Design the bearing housing for one side of a camera head's tilt shaft. It sits in the wall of a vertical column, 118 mm inside and 130 mm outside.

From the column's axis outward, along the 25 mm shaft:

- 38 mm: end of a gear hub, 46 mm across. A 6 mm stop pin on it reaches to 47 mm, at 18 mm radius. It hangs straight down at zero tilt and must be stopped 95° either way, at 13 N m.
- 52 to 59 mm: bearing 25 × 37 × 7.
- 60 mm: start of a rotating 36.8 mm nose, chamfered 1 mm, which forms the flameproof joint. Its shoulder stands at 85.5 mm.
- A lip seal, 45 × 4 mm, belongs outside the joint.

On the opposite side, a 5 mm sensor looks down on the shaft at 46 mm. The column is tested at 10 bar. 100 a year.

One turned piece of 304 lines up four functions: stop, bearing, flame path and seal. It is 56 mm across and runs from 39 to 85 mm off the column's axis, welded into the wall.

- **Bearing and flame path share one bore** of 36.99 mm, so they are concentric without a second set-up. From the nose's chamfer to the seal, 19.5 mm of path remains, above the 12.5 mm that group I asks.
- **Seal:** a 45 mm recess, 4 mm deep, at the outer end keeps dust out of the path.
- **Stop:** the inner 10 mm is cut to a segment, with its face 4.57 mm off the axis. A 6 mm pin at 18 mm radius meets it at 95° from either side. 13 N m puts 720 N there.
- **Both sides:** fitted half a turn round, the same piece has its segment below the shaft and leaves the sensor free above.

The seats are bored after welding, with the column turned between them.

The part in FreeCAD (millimetres):

```python
"""Tilt boss."""

import math
import FreeCAD as App
import Part
from FreeCAD import Vector

SEAT_GRIP = 0.03
TILT_LIMIT = 95
TILT_BOSS_D, TILT_BOSS_FROM, TILT_BOSS_TO = 56, 49, 85
STOP_COLLAR = 10
STOP_PIN = (6, 20)
STOP_PIN_R = 18
STOP_FACE = STOP_PIN[0] / 2 - STOP_PIN_R * math.cos(math.radians(TILT_LIMIT))
TILT_BEARING = (25, 37, 7)
TILT_BEARING_AT = 52
TILT_SEAL = (37, 45, 4)


def turned(*corners):
    """Revolves a half section about Z. A corner is (diameter, z) or (diameter, z, chamfer)."""
    points = [Vector(c[0] / 2, 0, c[1]) for c in corners]
    section = []
    for i, c in enumerate(corners):
        p = points[i]
        if len(c) == 3:
            for q in (points[i - 1], points[(i + 1) % len(points)]):
                section.append(p + (q - p).normalize() * c[2])
        else:
            section.append(p)
    face = Part.Face(Part.makePolygon(section + section[:1]))
    return face.revolve(Vector(0, 0, 0), Vector(0, 0, 1), 360)


def make_tilt_boss():
    """From the inside out: the stop collar, the bearing, the flame path, the lip seal.

    Z looks outward, and z = 0 lies 49 mm off the column's axis. The stop segment lies toward -Y: that is up on the stop pin's side, and down on the sensor's.
    """
    length, shoulder, seat = TILT_BOSS_TO - TILT_BOSS_FROM, TILT_BEARING_AT - TILT_BOSS_FROM, TILT_BEARING[1] - SEAT_GRIP / 2
    boss = turned((34, -STOP_COLLAR), (TILT_BOSS_D, -STOP_COLLAR, 0.5), (TILT_BOSS_D, length, 0.5), (TILT_SEAL[1], length, 0.3), (TILT_SEAL[1], length - TILT_SEAL[2]),
                  (seat, length - TILT_SEAL[2], 0.5), (seat, shoulder), (34, shoulder))
    return boss.cut(Part.makeBox(2 * TILT_BOSS_D, TILT_BOSS_D, STOP_COLLAR, Vector(-TILT_BOSS_D, -STOP_FACE, -STOP_COLLAR)))


result = make_tilt_boss()
Part.show(result)
```
